Between a servo motor and a ball screw's bearing housing, this part encloses the shaft coupling and carries the cylinder's thrust, 15.9 kN at peak. From the motor's face: the pilot is 95 mm in diameter and 4 mm high, with four M8 tie rods on a 92 mm square around it. The coupling, 40 mm in diameter, lies from 17 to 72 mm; its motor-side clamp screw sits at 27 mm, 14 mm off the axis, and is tightened from the side. The bearing housing's face comes at 87 mm. Its 52 mm bore holds bearings whose outer rings start 3.5 mm inside. They must be clamped through a 0.5 mm shim ring, picked at assembly for a nip of 0.05 mm, around a 32 mm lock nut. M8 × 100 screws on a 72 mm square run on through its 36 mm depth into the barrel. A small sensor box needs two M4 screws 44 mm apart. Build 120 a year.

Motor and screw must share one axis, so both fits belong in a single piece. I mill it from 6061-T6, 110 mm square, from both ends, and powder coat it with the fits, the threads, both end faces and the seats of the long screws' heads masked, since a coat under a bolted joint creeps and slackens it.

- Motor end: a 95 H7 recess, 5 mm deep for the 4 mm pilot, and M8 threads 19 mm deep for the tie rods.
- Middle: a 64 mm room to 75 mm depth, which clears the coupling by 12 mm all round and 3 mm at its end.
- Screw end: a spigot of 51.98 mm, 3 mm long, centres the bearing housing and clamps the outer rings through the shim. Its 44 mm bore clears the lock nut. At 15.9 kN the spigot's tip sees about 31 MPa.

The long screws' heads sink 42 mm from the motor side. That leaves 100 − 45 − 36 = 19 mm of thread in the barrel. A 12 mm side hole admits the key for the coupling's clamp, and two M4 threads on the same face take the sensor box.

The part in CadQuery (millimetres):

```python
"""Coupling housing."""

import cadquery as cq

TIE_SQUARE = 92
MOTOR_W = 110
MOTOR_PILOT_D = 95
HOUSING_L, HOUSING_R = 87, 6
HOUSING_ROOM_D, HOUSING_ROOM_L, HOUSING_NECK_D, HOUSING_RECESS, HOUSING_SINK, SPIGOT_H = 64, 75, 44, 5, 42, 3
KEY_HOLE_D = 12
KEY_HOLE_X = 14
SENSOR_BOX_Z = 32
SENSOR_SCREW = 22
COUPLING_FROM = 17
COUPLING_SCREW_IN = 10
THRUST_OD = 52
PORT_SQUARE = 72
CHAMFER = 0.5
SPIGOT_PLAY = 0.02
KEY_HOLE_Z = COUPLING_FROM + COUPLING_SCREW_IN
METRIC = {4: (0.7, 3.3, 4.5), 5: (0.8, 4.2, 5.5), 6: (1, 5, 6.6), 8: (1.25, 6.8, 9), 10: (1.5, 8.5, 11)}
COUNTERBORE_M8 = 14


def square(side):
    return [(sx * side / 2, sy * side / 2) for sx, sy in ((1, 1), (-1, 1), (-1, -1), (1, -1))]


def turned(points):
    """A turned piece about Z, from (diameter, z) points."""
    return cq.Workplane("XZ").polyline([(d / 2, z) for d, z in points]).close().revolve(360, (0, 0), (0, 1))


def tapped_hole(size, depth):
    """A blind thread down from z = 0, with its tap drill three pitches deeper."""
    pitch, core, _ = METRIC[size]
    return turned([(0, 0), (size, 0), (size, -depth), (core, -depth), (core, -depth - 3 * pitch), (0, -depth - 3 * pitch - 0.3 * core)]).val()


HOUSING_SPIGOT_D = THRUST_OD - SPIGOT_PLAY
TIE_TAP_L, SENSOR_TAP_L = 19, 9

spigot = turned([(0, HOUSING_L), (HOUSING_SPIGOT_D, HOUSING_L), (HOUSING_SPIGOT_D, HOUSING_L + SPIGOT_H - CHAMFER), (HOUSING_SPIGOT_D - 2 * CHAMFER, HOUSING_L + SPIGOT_H), (0, HOUSING_L + SPIGOT_H)])
room = turned([(0, 0), (MOTOR_PILOT_D + 2 * CHAMFER, 0), (MOTOR_PILOT_D, CHAMFER), (MOTOR_PILOT_D, HOUSING_RECESS), (HOUSING_ROOM_D, HOUSING_RECESS), (HOUSING_ROOM_D, HOUSING_ROOM_L),
               (HOUSING_NECK_D, HOUSING_ROOM_L), (HOUSING_NECK_D, HOUSING_L + SPIGOT_H), (0, HOUSING_L + SPIGOT_H)])
tie_tap = tapped_hole(8, TIE_TAP_L)
sensor_tap = tapped_hole(4, SENSOR_TAP_L)

housing = (
    cq.Workplane("XY")
    .rect(MOTOR_W, MOTOR_W)
    .extrude(HOUSING_L)
    .edges("|Z")
    .fillet(HOUSING_R)
    .union(spigot)
    .cut(room)
)
housing = (
    housing.faces("<Z")
    .workplane(origin=(0, 0, 0))
    .pushPoints(square(PORT_SQUARE))
    .cboreHole(METRIC[8][2], COUNTERBORE_M8, HOUSING_SINK)
    .pushPoints(square(TIE_SQUARE))
    .cutEach(lambda loc: tie_tap.moved(loc), True)
)
housing = (
    housing.copyWorkplane(cq.Workplane("XZ", origin=(0, -MOTOR_W / 2, SENSOR_BOX_Z)))
    .pushPoints([(KEY_HOLE_X, KEY_HOLE_Z - SENSOR_BOX_Z)])
    .hole(KEY_HOLE_D, MOTOR_W / 3)  # for the key of the coupling's clamp
    .pushPoints([(0, -SENSOR_SCREW), (0, SENSOR_SCREW)])
    .cutEach(lambda loc: sensor_tap.moved(loc), True)
)

result = housing
```
